- Holds six fans in a row across a 1U server, closes the wall round them and carries a fixed post for the lid's latch.
- Datum: x from the middle, y back from the post face, z from the underside. Floor z = 1, lid z = 42.
- Fan units centred at x = -76, -30, 37, 83, 129, 175; y = 221; z = 21.8. Each is 59.6 long, with a body 40 square and end frames 45 wide. At both ends 3.5 mm pegs stand out 1.8 mm at ±16 across and up. Fans lift out by hand.
- No air may run back through the empty stretch left of x = -104.
- Cables pass outside x = ±198. A circuit board starts at y = 253.
- Latch post: 3 mm pin along x at y = 225, z = 29, centred on x = 3.5, loaded with 100 N along y. A fork 8.4 wide straddles it. The latch's housing, 16.6 wide, hangs from the lid and slides back 10 mm with it. It runs from y = 166 to 232, and reaches down to z = 26 as far as y = 186 and to z = 33.5 behind that.
- 20,000 a year.

One U of 0.8 mm galvanised steel does all three jobs, stamped in a progressive die and riveted to the floor. Its walls are 60.2 mm apart inside, which gives the 59.6 mm fan units 0.3 mm at each end.

Each wall has notches open at the top, 35.9 mm wide. The pegs measure 35.5 mm across, so they drop in with 0.2 mm a side and stop 0.05 mm above the notch's bottom; the fan's 40 mm body stands on the cage's own floor at z = 1.8. The 45 mm end frames overlap the notch edges and cover the gap.

Left of x = -104 the rear wall stays whole and stops the back flow; the front wall there is cut down to z = 10.

Two flaps cut from the floor stand 11.2 mm apart and hold the post, with the fork between them. They are 34 mm long in the direction of the pull, so 50 N each at 28 mm height gives only about 9 MPa. A 23 mm gap in the front wall, down to z = 24, lets the latch's housing slide through.

CAD program (CadQuery, mm):

```python
"""Fan cage."""

import cadquery as cq

HEIGHT = 43
SKIN, INNER = 1.0, 0.8  # sheet of the server's floor and lid; of this cage
RIVET_HOLE = 3.2
LATCH_AT = (3.5, 199)
LEVER_PIVOT = (26, 39)
LEVER_ARM = 10
POST_D = 3
POST_Y, POST_Z = LATCH_AT[1] + LEVER_PIVOT[0], LEVER_PIVOT[1] - LEVER_ARM
FAN_X = (-76, -30, 37, 83, 129, 175)
FAN_Y = 221
FAN_L = 56
FAN_HOLES = 32
FRAME_T = 1.8
PEG_D = 3.5
CAGE_X = 198
CAGE_Y = FAN_L / 2 + FRAME_T + 0.3 + INNER
CAGE_RIVETS = [(x, FAN_Y + y) for x in (-180, -53, LATCH_AT[0], 106) for y in (-22, 22)]


def span(middle, size):
    return middle - size / 2, middle + size / 2


def block(x, y, z):
    size = (abs(x[1] - x[0]), abs(y[1] - y[0]), abs(z[1] - z[0]))
    return cq.Workplane("XY", origin=(min(x), min(y), min(z))).box(*size, centered=False)


def flap(s, x):
    """Sheet from the floor up, bent at a radius of one thickness."""
    return (
        cq.Workplane("XZ", origin=(0, FAN_Y + 17, 0))
        .moveTo(x - s * 3, SKIN)
        .lineTo(x - s * 1.5 * t, SKIN)
        .tangentArcPoint((x + s * t / 2, SKIN + 2 * t), relative=False)
        .lineTo(x + s * t / 2, POST_Z + 3.8)
        .lineTo(x - s * t / 2, POST_Z + 3.8)
        .lineTo(x - s * t / 2, SKIN + 2 * t)
        .tangentArcPoint((x - s * 1.5 * t, SKIN + t), relative=False)
        .lineTo(x - s * 3, SKIN + t)
        .close()
        .extrude(34)
    )


t, flaps = INNER, [(s, LATCH_AT[0] + s * 6) for s in (-1, 1)]

channel = (
    block((-CAGE_X, CAGE_X), span(FAN_Y, 2 * CAGE_Y), (SKIN, 41.7))
    .faces("<Z").edges("|X").fillet(2 * t)
)
inside = (
    block((-CAGE_X, CAGE_X), span(FAN_Y, 2 * (CAGE_Y - t)), (SKIN + t, HEIGHT))
    .faces("<Z").edges("|X").fillet(t)
)
fan_openings = (
    cq.Workplane("XZ", origin=(0, FAN_Y + 40, 0))
    .pushPoints([(x, 25) for x in FAN_X])
    .rect(FAN_HOLES + PEG_D + 0.4, 42)
    .extrude(80)
    .edges("|Y").fillet(1.5)
)
cage = channel.cut(inside).cut(fan_openings)
cage = cage.cut(block((-CAGE_X, FAN_X[0] - 28), (0, FAN_Y - CAGE_Y + t), (10, HEIGHT)))  # low wall at the empty places
cage = cage.cut(block(span(LATCH_AT[0], 23), (0, FAN_Y), (24, HEIGHT)))  # the way of the latch's housing
for s, x in flaps:  # two flaps carry the latch's post
    cage = cage.cut(block((x - s * 1.5 * t, x + s * 32.5), span(FAN_Y, 37), (0, 3)))
    cage = cage.union(flap(s, x))

post_holes = cq.Workplane("YZ", origin=(-10, 0, 0)).center(POST_Y, POST_Z).circle(POST_D / 2).extrude(30)
rivet_holes = cq.Workplane("XY").pushPoints(CAGE_RIVETS).circle(RIVET_HOLE / 2).extrude(3)
cage = cage.cut(post_holes).cut(rivet_holes)

result = cage
```
